Where a cable conduit enters a robot's elbow, its end must be clamped so that the swinging joint can't pull on the wires. This part is the fixed half of that clamp.

Datum: conduit's middle, on the outer face of the elbow's cover; u forward, v up, in mm.

- Conduit end: Ø38, soft, on a rubber bush. The cover is 3 mm steel with a Ø38.5 hole, and can be drilled to suit.
- The other half: 9.5 thick, bore Ø36, u ±35, flat underside at v −9 with M5 threads at u ±29 that open downward. Its rounded top reaches v 28.
- Cover edges: u −59 and +50, v −44. Air fittings begin at v 26 and reach forward to u 44.
- A cover screw with an 8 mm head at (44, −37) must stay free.
- The forward side gets knocked by passing work; the other half needs shielding there.
- 1,500 a year, indoors, with coolant drips.

All the features lie in one flat outline, so the cradle is laser-cut from 9.53 mm 6061-T6 plate, as thick as its partner. Only the holes need a jig.

Its top lies at v −9 and carries a Ø36 hollow. The two halves close metal to metal, so the Ø38 end is always squeezed by 2 mm, however hard the screws are tightened.

Two 5.5 mm holes run 21 mm up through the edge for the M5 screws and leave 2 mm of metal on each side. Two M4 threads at (±17, −22) take screws from behind the cover, so their heads don't show outside.

The foot ends at v −30, about 3 mm above the cover screw's head. At the forward end an upright 11.5 mm wide rises to v 20 and takes the knocks. It stands 2.5 mm clear of the other half and ends at u 49, inside the cover's edge. The other half's rounded top stands 8 mm higher, at least 18 mm behind the upright's face: flat work meets the upright first, but a narrow corner that passes above v 20 can still strike that top. There the shielding falls short: the upright's front 4 mm, from u 45 to 49, must rise to v 28, which takes it past the air fittings on their forward side.

The part in build123d (millimetres):

```python
"""Inlet cradle."""

import math
from collections import namedtuple
from build123d import *

LEAD = 0.5  # lead-in chamfer of the seats
DRILL_POINT = 0.3  # of the diameter, at 118 degrees
PITCH = {3: 0.5, 4: 0.7, 5: 0.8, 6: 1, 8: 1.25, 10: 1.5, 12: 1.75}
CLEAR = {3: 3.4, 4: 4.5, 5: 5.5, 6: 6.6, 8: 9, 10: 11, 12: 13.5}
CLAMP_D, CRADLE_DROP = 36, 9  # the clamps squeeze each conduit's end on its bush; a cradle ends this far short of the middle
SADDLE_SCREW_X = 29
SADDLE_THICK = 9.53
WAYS = {"+X": (1, 0, 0), "-X": (-1, 0, 0), "+Y": (0, 1, 0), "-Y": (0, -1, 0), "+Z": (0, 0, 1), "-Z": (0, 0, -1)}


def at(x, y, z, way="+Z", turn=0):
    """A place whose z axis points that way."""
    return Location(Plane((x, y, z), (0, 1, 0) if "X" in way else (1, 0, 0), WAYS[way])) * Rot(0, 0, turn)


def rounded(corners):
    """The circles that round a polygon's corners (u, v, radius), given anticlockwise; hollow corners get a negative radius."""
    circles = []
    for k, (u, v, r) in enumerate(corners):
        here = Vector(u, v)
        back, on = ((Vector(*corners[i][:2]) - here).normalized() for i in (k - 1, (k + 1) % len(corners)))
        centre = here + (back + on).normalized() * (r / math.sin(math.radians(back.get_angle(on)) / 2))
        circles.append((centre.X, centre.Y, r if on.cross(back).Z > 0 else -r))
    return circles


def outline(circles, inset=0):
    """The face inside a band that is drawn anticlockwise round circles (u, v, radius)."""
    circles = [(Vector(u, v), r - inset) for u, v, r in circles]
    if len(circles) == 1:
        return Face(Wire.make_circle(circles[0][1], Plane(circles[0][0])))
    runs = []
    for (a, ra), (b, rb) in zip(circles, circles[1:] + circles[:1]):
        out = (b - a).normalized().rotate(Axis.Z, -math.degrees(math.acos((ra - rb) / (b - a).length)))
        runs.append((a + out * ra, b + out * rb))
    edges = []
    for (start, end), (after, _) in zip(runs, runs[1:] + runs[:1]):
        edges += [Edge.make_line(start, end), Edge.make_tangent_arc(end, end - start, after)]
    return Face(Wire(edges))


def prism(plane, circles, height, inset=0):
    return Solid.extrude(plane * outline(circles, inset), plane.z_dir * height)


def spun(corners, place=Location()):
    """A body of revolution from corners (r, z) or (r, z, fillet)."""
    with BuildPart() as body:
        with BuildSketch(Plane.XZ) as section:
            Polygon(*[corner[:2] for corner in corners], align=None)
            for r, z, radius in (corner for corner in corners if len(corner) == 3):
                fillet(section.vertices().sort_by_distance((r, z, 0))[0], radius)
        revolve(axis=Axis.Z)
    return body.part.moved(place)


def cut(*tools):
    for tool in tools:
        add(tool, mode=Mode.SUBTRACT)


Holes = namedtuple("Holes", "kind d depth places pitch", defaults=[0])


def tapped_through(m, depth, places, pitch=0):
    return Holes("tap through", m, depth, places, pitch or PITCH[m])


def drilled(d, depth, places):
    return Holes("drill", d, depth, places)


def drill_below(holes):
    """The drill for a blind thread or pin hole."""
    return (round(holes.d - holes.pitch + 0.01, 1), 3 * holes.pitch) if "tap" in holes.kind else (holes.d - (0.2 if holes.d < 13 else 0.5), 1.5)


def machine(table):
    for holes in table:
        r, deep = holes.d / 2, -holes.depth
        corners = [(0, 0), (r + LEAD, 0), (r, -LEAD)] if holes.kind == "seat" else [(0, 0), (r, 0)]
        corners.append((r, deep))
        if holes.kind in ("tap", "ream"):
            drill, more = drill_below(holes)
            corners += [(drill / 2, deep), (drill / 2, deep - more)]
        tool = spun([*corners, (0, corners[-1][1] - (DRILL_POINT * holes.d if holes.kind == "blind" else 0))])
        with Locations(*holes.places):
            add(tool, mode=Mode.SUBTRACT)


Flat = namedtuple("Flat", "thick outline windows holes", defaults=[()])


def flat_taps(m, thick, points, pitch=0):
    return tapped_through(m, thick, [at(u, v, thick) for u, v in points], pitch)


CRADLE_SCREWS, CRADLE_FOOT = [(-17, -22), (17, -22)], -30  # from the conduit's middle
CLAMP_BORE = (0, 0, -CLAMP_D / 2)
INLET_SCREWS = [at(u, CRADLE_FOOT, SADDLE_THICK / 2, "-Y") for u in (-SADDLE_SCREW_X, SADDLE_SCREW_X)]
CRADLE_FRAME = rounded([(-37, -CRADLE_DROP, 2), (-37, CRADLE_FOOT, 2), (49, CRADLE_FOOT, 2), (49, 20, 2), (37.5, 20, 2), (37.5, -CRADLE_DROP, 2)])  # an upright guards the saddle, the clamp's other half
INLET_CRADLE = Flat(SADDLE_THICK, [*CRADLE_FRAME, (17, -CRADLE_DROP - 2, 2), CLAMP_BORE, (-17, -CRADLE_DROP - 2, 2)],
                    [], [drilled(CLEAR[5], -CRADLE_DROP - CRADLE_FOOT, INLET_SCREWS), flat_taps(4, SADDLE_THICK, CRADLE_SCREWS)])
flat = INLET_CRADLE

with BuildPart() as sheet:
    add(prism(Plane.XY, flat.outline, flat.thick))
    cut(*[prism(Plane.XY, window, flat.thick) for window in flat.windows])
    machine(flat.holes)

result = sheet.part
```
